Inside a pool robot, pumped water rises from a port and has to turn rearward into a duct in the lid, which swings up and away when the owner opens it. This part makes the turn, and 40,000 of it are made a year. Heights are from the flat top of the manifold, lengths from the pump's axis. The port, about 1,800 mm², reaches from 6 mm ahead to 31 mm behind and 35 mm to each side. A sill 86 mm wide and 22.5 mm high stands 31.4 to 33.8 mm behind. The duct's mouth is 34 mm behind and leans back by 0.6 degrees; it is 94 mm wide, from 22.5 to 55 mm high, with upper corners of 22 mm radius. Bosses for 3.5 mm screws stand 10 mm behind and 54 mm to each side, and the lid's inside is 58 mm up. The water's pressure reaches 0.05 bar.

The lid has to leave without a catch or sliding seal, so the joint is face to face. A collar 2.3 mm thick follows the mouth's arch and leans back with it, 0.35 mm short of its face. That gap leaks a little, but it leaves the duct free to swing away.

The hood itself is a shell of 2.2 mm at its foot, thinning to about 1.6 mm where its top slopes most, open below over the port and open behind above the sill. Its front leans back in steps as it rises and leads the water round. The opening above the sill is about 2,100 mm², more than the port, so the hood does not throttle the jet.

The pressure lifts it with about 20 N (0.005 N/mm² over 43 x 92 mm), which two screws hold through ears 2.5 mm thick.

I mould it in ABS. The inside and the open rear draw downward and the outside upward, so the mould needs no slide.

The part in build123d (millimetres):

```python
"""Outlet hood, placed as in the robot: x runs rearward, with the pump's axis at x = 78, and z runs up, with the manifold's flat top at z = 228."""

import math
from build123d import *

WALL = 2.5
DRAFT = 0.6
CLEAR = {2.9: 3.2, 3: 3.3, 3.5: 3.8, 4: 4.3, 4.2: 4.5}
LINER_Z, MOUTH_X, MOUTH_R, DUCT_HALF, DUCT_ROOF = 248, 112, 22, 47, (283, 267)
DUCT_TOP = 228
HOOD_SCREW = (88, 54)
SIDE = Plane.XZ  # sketches in x and z; its normal points to -y
FRONT = Plane.YZ  # sketches in y and z; its normal points to +x
CUT = Mode.SUBTRACT


def tan(degrees):
    return math.tan(math.radians(degrees))


def rect(x0, x1, y0, y1, r=0):
    return [(x0, y0, r), (x1, y0, r), (x1, y1, r), (x0, y1, r)]


def outline(corners, z=0, inset=0):
    """A closed wire through corners (u, v) or (u, v, radius), moved inward by inset."""
    spots = [Vector(c[0], c[1], z) for c in corners]
    hand = math.copysign(1, sum(a.cross(b).Z for a, b in zip(spots, spots[1:] + spots[:1])))
    edges, ends = [], []
    for k, corner in enumerate(corners):
        a, b = (spots[k] - spots[k - 1]).normalized(), (spots[(k + 1) % len(spots)] - spots[k]).normalized()
        turn = math.atan2(a.cross(b).Z, a.dot(b))
        tip = spots[k] + Vector(-a.Y - b.Y, a.X + b.X) * (hand * inset / (1 + a.dot(b)))
        if len(corner) > 2 and corner[2]:
            r = max(corner[2] - inset * hand * math.copysign(1, turn), 0.3)
            back = r * abs(math.tan(turn / 2))
            edges.append(Edge.make_three_point_arc(tip - a * back, tip + (b - a).normalized() * (r / math.cos(turn / 2) - r), tip + b * back))
            ends.append((tip - a * back, tip + b * back))
        else:
            edges.append(None)
            ends.append((tip, tip))
    lines = [Edge.make_line(p[1], q[0]) for p, q in zip(ends, ends[1:] + ends[:1])]
    return Wire([e for pair in zip(edges, lines) for e in pair if e])


def prism(corners, z0, z1, draft=0, on=Plane.XY, inset=0):
    """The outline at z0, drawn out to z1; it narrows on the way by the draft angle."""
    if not draft:
        return on.location * Solid.extrude(Face(outline(corners, z0, inset)), (0, 0, z1 - z0))
    return on.location * Solid.make_loft([outline(corners, z0, inset), outline(corners, z1, inset + abs(z1 - z0) * tan(draft))], ruled=True)


def block(x0, x1, y0, y1, z0, z1, draft=0, r=0):
    return prism(rect(x0, x1, y0, y1, r), z0, z1, draft)


def post(d, z0, z1, at=(0, 0), draft=0, on=Plane.XY):
    """A round post or hole, d across at z0, that narrows toward z1 by the draft angle."""
    base, high = Plane((*at, z0), x_dir=(1, 0, 0), z_dir=(0, 0, z1 - z0)), abs(z1 - z0)
    return on.location * (Solid.make_cone(d / 2, d / 2 - high * tan(draft), high, base) if draft else Solid.make_cylinder(d / 2, high, base))


def profile(corners, inset=0, half=200):
    """An outline as seen from the side, drawn right through the robot."""
    return prism(corners, -half, half, on=SIDE, inset=inset)


def either_side(spots):
    """The places (x, y, ...) and their mirror images."""
    return [(x, way * y, *rest) for x, y, *rest in spots for way in (-1, 1)]


def duct_roof(x):
    front, rear = DUCT_ROOF
    return front + (rear - front) * (x - MOUTH_X) / (308 - MOUTH_X)


def arch(x, r, inset):
    """The duct's section at x, with its upper corners rounded to r."""
    half, top = DUCT_HALF + 0.2, duct_roof(x) + 0.3
    return FRONT.location * outline([(-half, 200), (half, 200), (half, top, r), (-half, top, r)], x, inset)


HOOD = [(DUCT_TOP, 68, 46), (250, 72, 45.5), (262, 80, 44), (272, 91, 40), (279, 101, 33)]  # z, front x, half width


def hood_body(inset):
    rows = [*HOOD[:-1], (HOOD[-1][0] - inset, *HOOD[-1][1:])]
    return Solid.make_loft([outline(rect(x + inset * (1 + k / 10), MOUTH_X - 1.2 - k * 0.2 + 4 * inset, inset - half, half - inset), z) for k, (z, x, half) in enumerate(rows)], ruled=True)


def behind_collar(out=0):
    """All that lies behind the hood's collar, which leans as the mouth of the lid's duct does."""
    return profile([*((MOUTH_X - 0.35 - out + (z - LINER_Z - WALL) * tan(DRAFT), z) for z in (220, 300)), (200, 300), (200, 220)])


x, y = HOOD_SCREW
with BuildPart() as hood:
    add(hood_body(0))
    add(block(x - 6, x + 6, -y - 5, y + 5, DUCT_TOP, DUCT_TOP + WALL, r=4))
    mouth = Solid.extrude(Face(arch(MOUTH_X - 4, MOUTH_R + 0.5, 0.3)), (5, 0, 0)) & block(0, 200, 0.15 - DUCT_HALF, DUCT_HALF - 0.15, DUCT_TOP, 300, DRAFT)
    add((mouth & behind_collar(2.3)) - behind_collar())  # the lid's duct shuts against this collar
    add(hood_body(2.2), mode=CUT)
    add([post(CLEAR[3.5], 220, 235, at) for at in either_side([HOOD_SCREW])], mode=CUT)

result = hood.part
```
